On a farm vehicle each rear wheel hangs from a leg of 60 mm square S355 tube with a 6 mm wall, which stands against the outer side of a 100 mm wide frame beam, and this part stiffens that corner fore and aft. Take as datum the point where the leg's centreline passes the beam's underside: the wheel drives or brakes with up to 5 kN at the ground, 972 mm below it, and an axle tube crosses the leg's inner face with its top 282 mm below it. The machine works outdoors, and 40 pieces are needed a year.

Alone, the leg would bend at the beam with 5 kN × 0.972 m = 4.9 kN m. With its rounded corners its section modulus is about 19 cm³, so the stress would be about 256 MPa before any bump.

A flat plate under the beam, against the leg's inner face, deepens that corner. It is 185 mm long at the top, where the moment is greatest; 10 mm of plate there has 57 cm³ and would carry the whole moment at 85 MPa.

From the top it tapers down to the leg's own 60 mm width and ends at the axle tube, 282 mm below. There the moment is down to 3.5 kN m, which the leg carries alone at about 182 MPa. The tip under the beam is left 15 mm deep, so that the weld doesn't end on a feather edge.

Laser-cut S235 is enough at this stress. The plate is flat and has no hand, so one shape serves both sides.

The part in FreeCAD (millimetres):

```python
"""Leg gusset."""

import FreeCAD as App
import Part
from FreeCAD import Vector

DECK, DECK_T, TUBE = 1035, 3, 60
BEAM_TOP = DECK - DECK_T
BEAM_UNDER = BEAM_TOP - TUBE
REAR_LEG_Z = 630


def prism(corners, z0, z1):
    points = [Vector(x, y, z0) for x, y in corners]
    face = Part.Face(Part.makePolygon(points + points[:1]))
    return face.extrude(Vector(0, 0, z1 - z0))


def make_leg_gusset():
    return prism([(-TUBE / 2, 0), (-TUBE / 2, REAR_LEG_Z + TUBE - BEAM_UNDER), (TUBE / 2, REAR_LEG_Z + TUBE - BEAM_UNDER), (155, -15), (155, 0)], 0, 10)


result = make_leg_gusset()
Part.show(result)
```
